Design the part that a child turns to open a toy safe. It must be set to within about 4 degrees of a chosen number.

All heights are from the door's front face, on the spindle's axis. The spindle has a collar 15 mm across up to 1.8 mm, then a knurled shank 5 mm thick up to 7.8 mm. Around it stands a fixed ring with a 27.5 mm bore, its inner lip 4.8 mm high and its reading mark at the top. Your part goes on last, from the front, at whatever angle sets the code, and then stays for good.

Turning takes about 0.05 N·m. Children also pull on it: allow 50 N along the axis. Nothing may stand more than 20 mm from the door. Indoors, damp fingers, 200,000 a year.

Scale, knob and hub make one moulding, in black ABS, which is tough enough for knocks and takes a press fit.

The rim is 27 mm across, so it passes the ring with 0.25 mm a side, and its edge is 4.8 mm high, level with the ring's lip. From there the face rises as a cone to 6.8 mm, tilting the scale toward the eye. Sixty grooves mark every 6 degrees, every fifth one longer, so the child can judge the 4 degrees by eye. Without numbers the twelve long grooves all look alike, so 0, 5, 10 and on to 55 are pad-printed beside them after moulding, in a white two-part ink that is safe for toys. The figures are 2 mm high and stand in the 3 mm between the short grooves and the rim; a ring-shaped pad clears the knob.

The knob is 11.5 mm thick with 18 flutes and ends 14.5 mm from the door. At 0.05 N·m each of two fingers pushes with about 4 N.

The hub sits on the collar. Its 4.94 mm bore is 0.06 mm under the shank, and the knurl bites at any angle. A 50 N pull spreads over 6 mm of shank as about 0.5 MPa of shear; the grip still needs a pull test. The bore runs on up into the knob to avoid a solid lump that would sink.

The part in FreeCAD (millimetres):

```python
"""Dial."""

import FreeCAD as App
import Part
from FreeCAD import Vector
from math import radians, tan

DIAL_D, DIAL_EDGE_H, DIAL_TOP_D, DIAL_TOP_H = 27, 4.8, 16.5, 6.8  # it passes through the bezel, so it goes on last
KNOB_D, KNOB_H, KNOB_TAPER, KNOB_ROUND, FLUTES, FLUTE_D = 11.5, 14.5, 4, 0.7, 18, 1
TICKS, LONG_EVERY, TICK_FROM, TICK_DEPTH = 60, 5, 8.5, 0.3  # the numbers 0 to 55 are printed beside the long ones
TICK_TO, TICK_W, LONG_TICK_TO, LONG_TICK_W = 10.5, 0.35, 12, 0.55
DIAL_WALL, HUB_D, DIAL_DRAFT = 1.8, 10, 2
COLLAR_H = 1.8
SHANK_D, SHANK_H, KNURL_BITE = 5, 7.8, 0.06  # a diamond knurl holds the dial against turning and pulling

origin, axis = Vector(0, 0, 0), Vector(0, 0, 1)

slope = (DIAL_TOP_H - DIAL_EDGE_H) / (DIAL_D - DIAL_TOP_D) * 2
under, lean = DIAL_TOP_H - DIAL_WALL, tan(radians(DIAL_DRAFT))
knob_top = KNOB_D / 2 - (KNOB_H - DIAL_TOP_H) * tan(radians(KNOB_TAPER))

section = [
    (0, COLLAR_H),
    (HUB_D / 2, COLLAR_H),
    (HUB_D / 2 + lean * (under - COLLAR_H), under),
    (DIAL_TOP_D / 2 - slope * DIAL_WALL, under),
    (DIAL_D / 2, DIAL_EDGE_H - DIAL_WALL),
    (DIAL_D / 2 - lean * DIAL_WALL, DIAL_EDGE_H),
    (DIAL_TOP_D / 2, DIAL_TOP_H),
    (KNOB_D / 2, DIAL_TOP_H),
    (knob_top, KNOB_H),
    (0, KNOB_H),
]
profile = Part.makePolygon([Vector(r, 0, z) for r, z in section + section[:1]])
dial = Part.Face(profile).revolve(origin, axis, 360)
rounded = [
    e
    for e in dial.Edges
    if isinstance(e.Curve, Part.Circle)
    and e.Curve.Radius < KNOB_D / 2 + KNOB_ROUND
    and e.Curve.Center.z > COLLAR_H + KNOB_ROUND
]
dial = dial.makeFillet(KNOB_ROUND, rounded)

flute = Part.makeCylinder(FLUTE_D / 2, KNOB_H)
flute.rotate(origin, Vector(0, 1, 0), -KNOB_TAPER)
flute.translate(Vector(KNOB_D / 2, 0, DIAL_TOP_H + KNOB_ROUND))
flutes = [flute.rotated(origin, axis, (i + 0.5) * 360 / FLUTES) for i in range(FLUTES)]
dial = dial.cut(flutes)

seat_r = (SHANK_D - KNURL_BITE) / 2
seat = Part.makeCylinder(seat_r, SHANK_H)
socket_h = KNOB_H - DIAL_WALL - SHANK_H
socket = Part.makeCone(seat_r, seat_r - lean * socket_h, socket_h, Vector(0, 0, SHANK_H))
socket_end = max(socket.Faces, key=lambda f: f.CenterOfMass.z)
socket = socket.makeFillet(KNOB_ROUND, socket_end.Edges)
dial = dial.cut(seat).cut(socket)

ticks = []
for i in range(TICKS):
    end, width = (TICK_TO, TICK_W) if i % LONG_EVERY else (LONG_TICK_TO, LONG_TICK_W)
    floor = [(r, DIAL_TOP_H - slope * (r - DIAL_TOP_D / 2) - TICK_DEPTH) for r in (TICK_FROM, end)]
    outline = [*floor, (end, DIAL_TOP_H), (TICK_FROM, DIAL_TOP_H), floor[0]]
    side = Part.Face(Part.makePolygon([Vector(r, -width / 2, z) for r, z in outline]))
    tick = side.extrude(Vector(0, width, 0))
    ticks.append(tick.rotated(origin, axis, i * 360 / TICKS))
dial = dial.cut(ticks)

result = dial.removeSplitter()
Part.show(result)
```
